The operator's screen hangs on a swinging arm with two upright pivots. Design the hollow pivot; one design serves both joints, so 120 a year.

Datum: the top face of the arm's elbow.
- Below it, the pivot is fixed in a 48 mm bore through 28 mm of metal. Under that is an open room, 72 mm wide; stay within 40 mm of the datum.
- Above it, the pivot turns in a plastic bush, up to +40 mm. Its bore is 50.02 mm once it is pressed in.
- At +49 mm, two M6 screws with brass tips press inward from the housing to give drag. They must not bear on the running surface.
- In one joint the arm hangs from the housing. There the pivot carries its load on a washer, 50 mm bore, whose top is at +61.5 mm.
- In the other joint, the housing's room for the pivot ends at +70.5 mm.

Six leads of 3 to 6 mm run through the middle. The worst load is 94 N m of bending and 210 N downward.

It is round throughout, so it is turned from 6061-T6 bar. A 36 mm bore gives the six leads room to twist. Both ends of the bore are rounded to a 2 mm radius: the leads turn aside close to them, and sharp corners would chafe them as the arm swings.

The lower end is 48.08 mm in diameter, a press fit in the elbow. A shoulder at the datum stops it, and a groove just under the 28 mm seat takes a circlip, so the joint doesn't hang on the press fit alone. The upper part is 49.9 mm, which leaves 0.12 mm in the bush, and ends at +68 mm.

The drag screws work in a groove 42 mm in diameter and 8 mm wide, 1 mm clear of an M6 screw on either side. Any scoring stays below the running surface. A second circlip groove begins at +61.4 mm, so that its ring sits on the washer and carries the hanging arm.

The thinnest wall is 3 mm, at the drag groove. Even if all 94 N m reached it, the stress would be 94,000 / 3,350 = 28 MPa.

The part in build123d (millimetres):

```python
"""Pivot sleeve."""

from build123d import *

CIRCLIPS = {20: (19, 1.2), 48: (45.5, 1.75), 50: (47, 2)}  # DIN 471: groove and thickness; the groove is 0.1 wider
ELBOW_H = 84
ELBOW_ROOM = (72, 56)
BUSH_FLANGE = (62, 8.5)
SLEEVE_FIT, PIVOT_BORE, PIVOT_SEAT, PIVOT_H, DRAG_Z, DRAG_D = 50, 36, (48, 33), 68, 49, 42
THRUST_Z = 47
THRUST_RING = (64, 3)
THRUST_WASHER = (62, 3)
RUN = 0.05


def turned(section):
    """Revolves a half section of (radius, z) about z."""
    with BuildSketch(Plane.XZ) as half:
        Polygon(*section, align=None)
    revolve(half.sketch, Axis.Z)


def groove(outside, inside, low, high):
    with BuildSketch(Plane.XY.offset(low)) as ring:
        Circle(outside / 2 + 1)
        Circle(inside / 2, mode=Mode.SUBTRACT)
    extrude(ring.sketch, high - low, mode=Mode.SUBTRACT)


def circlip_groove(d, at, way):
    """Groove diameter, from and to, for a circlip that bears on a face at this height and lies that way from it."""
    return CIRCLIPS[d][0], *sorted((at, at + way * (CIRCLIPS[d][1] + 0.1)))


BORE_ROUND = 2  # at both ends of the bore, so that the leads don't chafe
PIVOT_PRESS = 0.08
PIVOT_SLEEVE = [
    (PIVOT_BORE / 2, -PIVOT_SEAT[1]), (PIVOT_SEAT[0] / 2 - 1, -PIVOT_SEAT[1]), ((PIVOT_SEAT[0] + PIVOT_PRESS) / 2, 1 - PIVOT_SEAT[1]), ((PIVOT_SEAT[0] + PIVOT_PRESS) / 2, 0),
    (SLEEVE_FIT / 2 - RUN, 0), (SLEEVE_FIT / 2 - RUN, PIVOT_H - 1), (SLEEVE_FIT / 2 - 1, PIVOT_H), (PIVOT_BORE / 2, PIVOT_H)]
DRAG_GROOVE = (DRAG_D, DRAG_Z - 4, DRAG_Z + 4)  # its flanks stand 1 clear of the drag screws
THRUST_GROOVE = circlip_groove(SLEEVE_FIT, BUSH_FLANGE[1] + THRUST_Z + THRUST_RING[1] + THRUST_WASHER[1] - 0.1, 1)
PIVOT_GROOVE = circlip_groove(PIVOT_SEAT[0], ELBOW_ROOM[1] - ELBOW_H, -1)

with BuildPart() as sleeve:
    turned(PIVOT_SLEEVE)
    fillet(sleeve.edges().filter_by(GeomType.CIRCLE).sort_by(SortBy.RADIUS)[:2], BORE_ROUND)  # the bore's two rims are the smallest circles
    groove(SLEEVE_FIT, *DRAG_GROOVE)
    groove(SLEEVE_FIT, *THRUST_GROOVE)
    groove(PIVOT_SEAT[0], *PIVOT_GROOVE)

result = sleeve.part
```
